Between two cast steel eyes goes a straight member; together they form a robot's levelling rod, 1,400 mm from pivot to pivot. Each eye has a round spigot, 48.9 mm across and 20 long, then a small step of 50.4 mm that the member butts against, then a bevel for a butt weld. The two steps' faces are 1,210 mm apart. The rod carries 15 kN, push or pull, reversing with each move. It hangs far out on the arm, so it should be light. The eyes are bored after they are joined, so length matters to about a millimetre. Quantity: 400 a year.

Push sets the form: a tube resists buckling at the least weight. The spigots fix its bore, so the wall is the real choice.

I take 57.15 x 4 mm tube in S355. Its 49.15 mm bore slips over the spigot with 0.25 mm to spare, and its end still butts on the 50.4 mm step. It must be drawn seamless tube, ordered with a bore of no less than 49.0 mm: ordinary tube strays by more than that 0.25 mm, and welded tube has a bead inside. The section is 668 mm², so 15 kN gives 22 MPa, low enough for a reversing butt weld. Over 1,400 mm between pivots its Euler buckling load is about 250 kN. A thinner wall would carry the load too, but 4 mm gives the weld a sound root on its backing.

The tube is sawn square to 1,210 mm and needs nothing more: the bevel is on the eyes, and the final boring takes up the saw's tolerance. Paint follows the welding.

CAD program (CadQuery, mm):

```python
"""Top rod tube."""

import cadquery as cq

UPPER_ARM = 1400
ROD_TUBE = (57.15, 4)
ROD_NECK = 95

d = ROD_TUBE[0]
bore = ROD_TUBE[0] - 2 * ROD_TUBE[1]
z0 = ROD_NECK
z1 = UPPER_ARM - ROD_NECK

result = (
    cq.Workplane("XY", origin=(0, 0, z0))
    .circle(d / 2)
    .circle(bore / 2)
    .extrude(z1 - z0)
)
```
